The swing reducer of a ride arm has no bearings of its own: its output floats by 0.5 mm each way, and a separate slewing ring carries the column. Something must fill the gap between output and column, so that the output runs in the middle of its float.

About the swing axis: the output's face is 345 mm in diameter and lies in a bore of that size in the column. A motor needs the inner 270 mm free. Twelve M16 screws on a 310 mm circle clamp the joint, which passes up to 17.5 kNm by friction. The gap comes out near 2 mm and differs by some tenths from machine to machine; the fitter measures it. Twelve machines a year.

What matters here is thickness and parallel faces, so I make a flat ring, laser-cut from 3 mm mild steel sheet, and grind both sides to the gap measured on that machine. The nominal thickness is 2 mm. That is the gap with the output in the middle of its float. Until it is screwed up, the output lies 0.5 mm lower, so a gap measured then comes out near 2.5 mm, and the ring is ground 0.5 mm thinner than that reading. A stack of foils would do for height, but each layer is another face that could slip.

The ring is 270 mm inside, level with the motor's opening, and 343 mm outside, which leaves 1 mm all round in the column's bore. Twelve 17.5 mm holes pass the screws and keep almost 8 mm of metal to the outer edge.

It stays unpainted. Paint would creep under the screws' clamping force and lower the friction that carries the torque.

The part in CadQuery (millimetres):

```python
"""A1 shim."""

import cadquery as cq

CLEAR = {3: 3.4, 4: 4.5, 5: 5.5, 6: 6.6, 8: 9, 10: 11, 12: 13.5, 16: 17.5, 20: 22, 24: 26}  # ISO 273, medium
MAIN_GEAR = dict(output=345, out_pcd=310, out_count=12, out_screw=16)
SHIM_T = 2
MOTOR_WELL = 270

shim = (
    cq.Workplane("XY")
    .circle(MAIN_GEAR["output"] / 2 - 1)
    .circle(MOTOR_WELL / 2)
    .extrude(SHIM_T)
)
holes = (
    cq.Workplane("XY")
    .polarArray(MAIN_GEAR["out_pcd"] / 2, 180 / MAIN_GEAR["out_count"], 360, MAIN_GEAR["out_count"])
    .circle(CLEAR[MAIN_GEAR["out_screw"]] / 2)
    .extrude(SHIM_T)
)

result = shim.cut(holes)
```
